We need the hollow piece that turns a robot arm's line through 90° between the elbow joint and the forearm.

Datum: centre of the elbow joint's mating face, with the piece below it (z negative). The forearm's mating face is centred at x = 70, z = -61 mm and looks along +x. V clamps close both faces, and over each clamp lies a rubber ring, 119 mm across at the elbow and 101 mm at the forearm. Each clamp needs a lip 2.6 mm thick at its edge, with a 15° rear flank down to a neck, free for 6.5 mm from the face. Lip and neck are 99 and 93 mm across at the elbow, 81 and 75 mm at the forearm. Both neighbours have slip holes for two 4 mm dowels on the +y side, 10° off the xz plane, at radii of 42.8 and 33.8 mm. The elbow joint also has a spigot, 77.96 mm across, that enters the piece by 2 mm.

A loose bundle of four wires passes through. The elbow drive peaks at 150 N m. People may touch the piece, and splashes reach it. The workshop has no furnace. Volume: 50 a year.

A closed, curved shell between two fixed faces can't be turned, and milling can't reach its inside. It is sand cast in A356 round one core. The foundry tempers it to T6, and the two necks are then turned and drilled.

The outside is a fan of circles round the inner corner, from 118 mm at the elbow to 100 mm at the forearm. Its two rims are square, but the rubber rings beside them stand 0.5 mm proud, so no sharp edge lies where someone might touch it. The wall is 4 mm. Under 150 N m the smaller neck, 75 mm outside and 60 mm inside, sees about 6 MPa. The flat shoulder between this neck and the shell, 8.5 mm wide and 4 mm thick, carries up to 34 N/mm and sees about 55 MPa in bending. Cast A356-T6 yields at about 165 MPa, but bears only about 60 MPa when the load keeps reversing, as an arm's does. So casting sets the shell's wall, but the shoulder has little strength to spare and mustn't be made thinner.

The ends are open to 78 and 60 mm, which supports the core from both sides and passes the wires easily. The 78 mm bore is turned along with its neck, as it centres the piece on the elbow joint's spigot with 0.04 mm of play. Both dowel pairs are pressed into this piece, in blind holes 4.2 mm deep, so nothing leaks through them. Paint covers the cast skin.

CAD program (CadQuery, mm):

```python
"""Elbow bend."""

import math
import cadquery as cq

ELBOW_OFFSET = 131
EDGE = 0.3  # lead-in on turned corners
FLANK = 15


class LARGE_LIP:
    r, half, neck, lip, tip, bore = 59, 6.5, 46.5, 49.5, 2.6, 39
    dowel, dowel_r = 4, 42.8


class MIDDLE_LIP:
    r, half, neck, lip, tip, bore = 50, 6.5, 37.5, 40.5, 2.6, 30
    dowel, dowel_r = 4, 33.8


DOWEL_ANGLES = (10, 170)  # not opposite, so that neighbours fit one way only; each dowel is two diameters long


class LARGE:
    wall, branch_z = 4, 70


BEND_DROP, BEND_REACH = ELBOW_OFFSET - LARGE.branch_z, 70
BEND_ROWS = [(0, 118), (15, 119), (30, 118), (45, 115), (60, 109), (75, 103), (90, 100)]  # angle round the throat, diameter
DRILL_POINT = 140
REAM_LEAD = 0.6


def polar(r, angle):
    return r * math.cos(math.radians(angle)), r * math.sin(math.radians(angle))


def make_turned(profile):
    """A round piece from the (r, z) points of half its section."""
    return cq.Workplane("XZ").polyline(profile).close().revolve(360, (0, 0, 0), (0, 1, 0))


def lip_root(c):
    return c.tip + (c.lip - c.neck) * math.tan(math.radians(FLANK))


def lip_points(c):
    """Lip and neck, from the mating face at z = 0."""
    return [(c.lip, 0), (c.lip, c.tip), (c.neck, lip_root(c)), (c.neck, c.half)]


def neck_profile(c):
    return [(c.bore + EDGE, 0), (c.lip - EDGE, 0), (c.lip, EDGE), *lip_points(c)[1:], (c.bore, c.half), (c.bore, EDGE)]


def dowel_holes(c, face):
    """Two blind reamed holes in a mating face whose z points into the piece."""
    r, depth = c.dowel / 2, c.dowel + 0.2
    pilot_r, pilot_depth = r - 0.1, depth + REAM_LEAD
    tip = pilot_r / math.tan(math.radians(DRILL_POINT / 2))
    hole = make_turned(
        [(0, 0), (r, 0), (r, depth), (pilot_r, depth), (pilot_r, pilot_depth), (0, pilot_depth + tip)]
    ).val()
    return (
        cq.Workplane(face)
        .pushPoints([polar(c.dowel_r, a) for a in DOWEL_ANGLES])
        .eachpoint(lambda loc: hole.moved(loc), True)
    )


BEND_FACES = [
    (LARGE_LIP, cq.Plane(origin=(0, 0, 0), xDir=(-1, 0, 0), normal=(0, 0, -1))),
    (MIDDLE_LIP, cq.Plane(origin=(BEND_REACH, 0, -BEND_DROP), xDir=(0, 0, 1), normal=(-1, 0, 0))),
]  # z into the piece


def bend_body(wall=0):
    """The elbow's sweep: circles fanned round the throat."""
    pivot = cq.Vector(BEND_REACH - MIDDLE_LIP.half, 0, -LARGE_LIP.half)
    throat = pivot.x - LARGE_LIP.r
    rows = []
    for angle, d in BEND_ROWS:
        place = (
            cq.Location(pivot)
            * cq.Location((0, 0, 0), (0, 1, 0), -angle)
            * cq.Location((-throat - d / 2, 0, 0))
        )
        circle = cq.Wire.makeCircle(d / 2 - wall, cq.Vector(0, 0, 0), cq.Vector(0, 0, 1))
        rows.append(circle.moved(place))
    body = cq.Workplane(obj=cq.Solid.makeLoft(rows))
    if wall:
        room = cq.Workplane("XY").box(
            pivot.x - wall + 100, 200, pivot.z - wall + 200, centered=False
        ).translate((-100, -100, -200))
        body = body.intersect(room)
    return body


bend = bend_body().cut(bend_body(LARGE.wall))
for c, face in BEND_FACES:
    neck = make_turned(neck_profile(c)).val().moved(face.location)
    bore = cq.Workplane(face).circle(c.bore).extrude(c.half + LARGE.wall + 0.5)
    bend = bend.union(cq.Workplane(obj=neck)).cut(bore)
for c, face in BEND_FACES:
    bend = bend.cut(dowel_holes(c, face))

result = bend
```
